- The only driven wheel of a 105 g toy, for smooth floors.
- Datum: an upright drive shaft's axis. The wheel's level axle, 2 mm steel, crosses under the shaft; distances run outward along the axle, in millimetres.
- On the shaft, a 16-tooth gear of module 0.5, 20 degrees, tips at 4.4 radius, spans 3.45 to 5.45 above the axle. The wheel must turn at the same speed, up to 450 rpm, and freely on its axle.
- An ear that holds the axle has its inner face at 8.5.
- Tread: a rubber O-ring, 9 bore by 1.5 cord, centred at 6.9, to run 12.5 across.
- A plate passes 6.65 above the axle.
- Up to 29 mN m if a child holds the wheel, and 25 N from above if one leans on the toy.
- Dust and hair get in. 200,000 a year.

The drive turns its corner at this wheel, so the teeth stand on the wheel's inner face: 16 of them, from 3.85 to 4.7 mm radius, level with the shaft's gear. Each is up to 1 mm high, and 0.9 to 1.5 mm thick at the root. With the wheel held, one tooth takes 29 / 4.3 = 6.7 N, which bends it to about 32 MPa. Acetal carries that and runs on the steel axle without a bush.

Grip comes from the O-ring. Its seat is 9.66 mm across, which stretches the 9 mm bore by 7 per cent. A flange holds it on the inner side and a low bead on the outer, over which it is rolled on. The flange is 11.9 mm across, 0.3 mm inside the tread all round, so under the toy's own weight only rubber meets the floor.

The hub runs out to 0.1 mm from the ear and keeps the teeth in mesh. The back is hollowed between hub and rim for even walls. The groove cannot leave a straight-opening mould, so this tool has two side jaws.

The model, in FreeCAD:

```python
"""Drive wheel. Crown teeth on z = 0; below them the flange, the seat that stretches the tyre, and a bead that keeps it on.
Z runs along the axle toward the drive shaft, whose axis is at z = 4.55; the ear's inner face is at z = -3.95."""

import math
import FreeCAD as App
import Part
from FreeCAD import Vector

THIN = 1.1  # inner walls and ribs
WHEEL_D = 12.5
TYRE_CORD = 1.5
TYRE_Y = 6.9
AXLE_D = 2
EAR_Y = 8.5
RUN = 0.1
PLAY = 0.1
MODULE = 0.5
PRESSURE = 20
BACKLASH = 0.12
STUB = 0.8  # addendum of a gear that runs on face teeth, in modules
WELL_TEETH = 16
WHEEL_RING = (3.85, 4.7)


def boss(places, d, root, tip, draft):
    """Round posts or holes from the height root to the height tip, d across at the tip."""
    height = abs(tip - root)
    radii = (d / 2 + height * math.tan(math.radians(draft)), d / 2)
    posts = []
    for x, y in places:
        base = Vector(x, y, min(root, tip))
        if draft:
            posts.append(Part.makeCone(*(radii if tip > root else radii[::-1]), height, base))
        else:
            posts.append(Part.makeCylinder(d / 2, height, base))
    return posts


def bore(places, d, z0, z1):
    return boss(places, d, z0, z1, draft=0)


def lead_in(places, d, z, way, size=0.25):
    """Chamfers the mouths of holes that run up (way 1) or down (-1) from the height z."""
    return boss(places, d - 0.2, z - way * 0.1, z + way * (size + 0.1), draft=45)


def tooth_angle(teeth, shift, radius, thinned=BACKLASH / 2):
    """Half the angle that an involute tooth takes at that radius."""
    def involute(angle):
        return math.tan(angle) - angle
    pressure, pitch = math.radians(PRESSURE), MODULE * teeth / 2
    thick = MODULE * (math.pi / 2 + 2 * shift * math.tan(pressure)) - thinned
    return thick / 2 / pitch + involute(pressure) - involute(math.acos(min(pitch * math.cos(pressure) / radius, 1)))


def face_root(mate, shift):
    """From a pinion's axis to the floor between the face teeth that it runs on."""
    return MODULE * (mate / 2 + shift + STUB + 0.3)


def face_teeth(teeth, mate, shift, ring, z):
    """Crown teeth that stand on the height z, a gap on each axis. At each radius a tooth is the rack that fits the pinion there."""
    root, sections = face_root(mate, shift), []
    for radius in ring:
        rolling = radius * mate / teeth
        slope = math.tan(math.acos(MODULE * mate / 2 * math.cos(math.radians(PRESSURE)) / rolling))
        half = math.pi * radius / teeth - rolling * tooth_angle(mate, shift, rolling) - BACKLASH / 2
        tip = max(MODULE * (mate / 2 + shift - 0.9), rolling - (half - 0.13) / slope)
        low, high = min(half + (root - rolling) * slope, 0.42 * 2 * math.pi * radius / teeth), half + (tip - rolling) * slope
        points = [Vector(radius, -low, z - 0.02), Vector(radius, low, z - 0.02),
                  Vector(radius, high, z + root - tip), Vector(radius, -high, z + root - tip)]
        sections.append(Part.makePolygon(points + points[:1]))
    tooth = Part.makeLoft(sections, True, True)
    return [tooth.rotated(Vector(0, 0, 0), Vector(0, 0, 1), (180 + 360 * i) / teeth) for i in range(teeth)]


def wheel_levels():
    """Depths under the drive wheel's toothed face: the tyre's seat from and to, and the hub's end."""
    inner = face_root(WELL_TEETH, 0)
    return TYRE_Y - TYRE_CORD / 2 - inner, TYRE_Y + 0.45 - inner, EAR_Y - PLAY - inner


seat, hub, rim = WHEEL_D / 2 - TYRE_CORD + 0.08, AXLE_D / 2 + THIN, WHEEL_D / 2 - 0.3
flange, bead, back = wheel_levels()
profile = [Vector(x, 0, z) for x, z in [
    (0, 0), (0, -back), (hub - 0.1, -back), (hub, -flange), (seat - THIN - 0.1, -flange), (seat - THIN, -back + 0.3), (seat + 0.1, -back + 0.3), (seat + 0.3, -bead - 0.3),
    (seat, -bead), (seat, -flange), (rim, -flange), (rim, -0.3), (rim - 0.3, 0)]]
wheel = Part.Face(Part.makePolygon(profile + profile[:1])).revolve(Vector(0, 0, 0), Vector(0, 0, 1), 360)
wheel = wheel.fuse(face_teeth(WELL_TEETH, WELL_TEETH, 0, WHEEL_RING, 0))
for hole in bore([(0, 0)], AXLE_D + RUN, -back, 0) + lead_in([(0, 0)], AXLE_D + RUN, 0, -1, 0.15):
    wheel = wheel.cut(hole)

result = wheel.removeSplitter()
Part.show(result)
```
